- Takes the torque of a robot's elbow motor to its reducer, through a greased housing.
- Datum: motor's mounting face, measured along the shaft.
- Motor shaft: 16 mm, 28 mm long, 5 mm key, M6 thread in its end.
- Shaft seal: 30 mm bore, from 9 to 16 mm. It is in place before motor and pinion go in together.
- Housing throat: 40 mm across.
- Reducer: two spur gears of module 0.8 with 54 teeth, 28.8 mm either side of the axis, from 96 to 105 mm.
- Torque 4.3 N·m at most, 4,440 rpm, reversing.
- Grease must not creep through the pinion to the motor.
- 300 needed each year.

The gear centres fix the teeth: 2 × 28.8 / 0.8 − 54 = 18. Their tip circle is 16 mm, so they slip through the 30 mm seal as the motor goes in. The toothed end is 12 mm wide and overlaps the 9 mm gears on both sides.

A hub 30 mm across and 26 mm long fits over the keyed shaft and is the seal's track. At 4,440 rpm the lip rubs at 7 m/s, so the hub needs a hard, ground surface. The teeth need a hard face too. Case-hardened 16MnCr5 serves both and keeps a tough core.

The hub's leading edge has to open the seal's lip. A 0.5 mm chamfer leaves an end 29 mm across, about as wide as the lip before it is stretched, so it can catch and nick the lip. The edge therefore tapers from 30 down to 27 mm over the hub's last 4 mm, with its corners rounded. With the motor home, the taper lies 12 mm beyond the seal, which runs on the full 30 mm.

Between hub and teeth runs a 12 mm shank, bored 6.6 mm for a long M6 screw into the motor shaft. At 4.3 N·m it sees 14 MPa of shear. A sealing ring under that screw's head shuts the bore against grease. The pinion is 100 mm long; it is turned, hobbed, keyed, hardened and ground. A keyway that ends square in the shaft's blind socket gives the slotting tool nowhere to run out. So a groove 22 mm across and 3 mm wide is turned at the socket's floor before the keyway is cut. It clears the keyway's corners, which reach 21.2 mm across, and leaves the hub a wall of 4 mm.

The model, in CadQuery:

```python
"""Elbow pinion. Its z = 0 is the hub's open end, 6 mm from the motor's mounting face; z runs toward the teeth."""

import math
import cadquery as cq

LEAD_IN = 0.5  # chamfer on the hub's open end
EDGE = 0.3  # chamfer on the socket and the teeth
CLEAR = 6.6  # M6

# motor
shaft, reach, key = 16, 28, 5
# reducer
module = 0.8
length = 100

PINION_TEETH = 18
SEAL_D = 30
PINION_GAP, PINION_HUB, PINION_W = 6, 26, 12
TAPER_D, TAPER_L, TAPER_R = 27, 4, 1  # the hub's leading edge, which opens the seal's lip: end, length, rounding of its corners
RELIEF_D, RELIEF_W = 22, 3  # groove at the socket's floor, where the keyway's slotting tool runs out


def polar(r, angle):
    return r * math.cos(math.radians(angle)), r * math.sin(math.radians(angle))


def revolved(profile):
    """Revolves (radius, height) about z."""
    return cq.Workplane("XZ").polyline(profile).close().revolve(360, (0, 0), (0, 1))


def flank(module, teeth, backlash):
    """An involute flank of 20 degrees from root to tip: (radius, degrees from the tooth's middle)."""
    pitch, pressure = module * teeth / 2, math.radians(20)
    base, root, tip = pitch * math.cos(pressure), pitch - 1.25 * module, pitch + module
    half = (math.pi * module / 2 - backlash) / (2 * pitch) + math.tan(pressure) - pressure
    radii = [root, base, (base + tip) / 2, tip]
    return [(r, math.degrees(half - math.tan(a := math.acos(min(base / r, 1))) + a)) for r in radii]


def spur(module, teeth, plane, backlash=0.05):
    """A spur gear's outline, with a tooth on the plane's x."""
    side, step = flank(module, teeth, backlash), 360 / teeth
    outline = plane.moveTo(*polar(side[0][0], -side[0][1]))
    for k in range(teeth):
        up, down = [[polar(r, k * step + way * a) for r, a in side] for way in (-1, 1)]
        if k:
            outline = outline.lineTo(*up[0])
        outline = (
            outline.lineTo(*up[1])
            .threePointArc(up[2], up[3])
            .lineTo(*down[3])
            .threePointArc(down[2], down[1])
            .lineTo(*down[0])
        )
    return outline.close()


socket = reach - PINION_GAP
shank_d = math.floor(module * (PINION_TEETH - 2.5))
tip_d = module * (PINION_TEETH + 2)
keyway_top = shaft / 2 + 2.3  # DIN 6885: from the axis to the floor of the hub's keyway

hub = revolved([
    (0, 0),
    (SEAL_D / 2 - LEAD_IN, 0),
    (SEAL_D / 2, LEAD_IN),
    (SEAL_D / 2, PINION_HUB - TAPER_L),
    (TAPER_D / 2, PINION_HUB),
    (0, PINION_HUB),
])
hub = hub.edges("%CIRCLE").edges(">Z or >>Z[-2]").fillet(TAPER_R)

shank = (
    cq.Workplane("XY", origin=(0, 0, PINION_HUB))
    .circle(shank_d / 2)
    .extrude(length - PINION_HUB - PINION_W)
)

# a blank 1 mm larger all round than the teeth, whose chamfers trim only their ends
blank = (
    cq.Workplane("XY", origin=(0, 0, length - PINION_W))
    .circle(tip_d / 2 + 1)
    .extrude(PINION_W)
    .edges("%CIRCLE")
    .chamfer(EDGE + 1)
)
teeth = (
    spur(module, PINION_TEETH, cq.Workplane("XY", origin=(0, 0, length - PINION_W)))
    .extrude(PINION_W)
    .intersect(blank)
)

bore = revolved([
    (0, 0),
    (shaft / 2 + EDGE, 0),
    (shaft / 2, EDGE),
    (shaft / 2, socket - RELIEF_W - EDGE),
    (shaft / 2 + EDGE, socket - RELIEF_W),
    (RELIEF_D / 2, socket - RELIEF_W),
    (RELIEF_D / 2, socket),
    (CLEAR / 2, socket),
    (CLEAR / 2, length),
    (0, length),
])

# the keyway, which ends in the groove
keyway = cq.Workplane("XY").box(keyway_top, key, socket - RELIEF_W / 2, centered=(False, True, False))

result = hub.union(shank).union(teeth).cut(bore).cut(keyway)
```
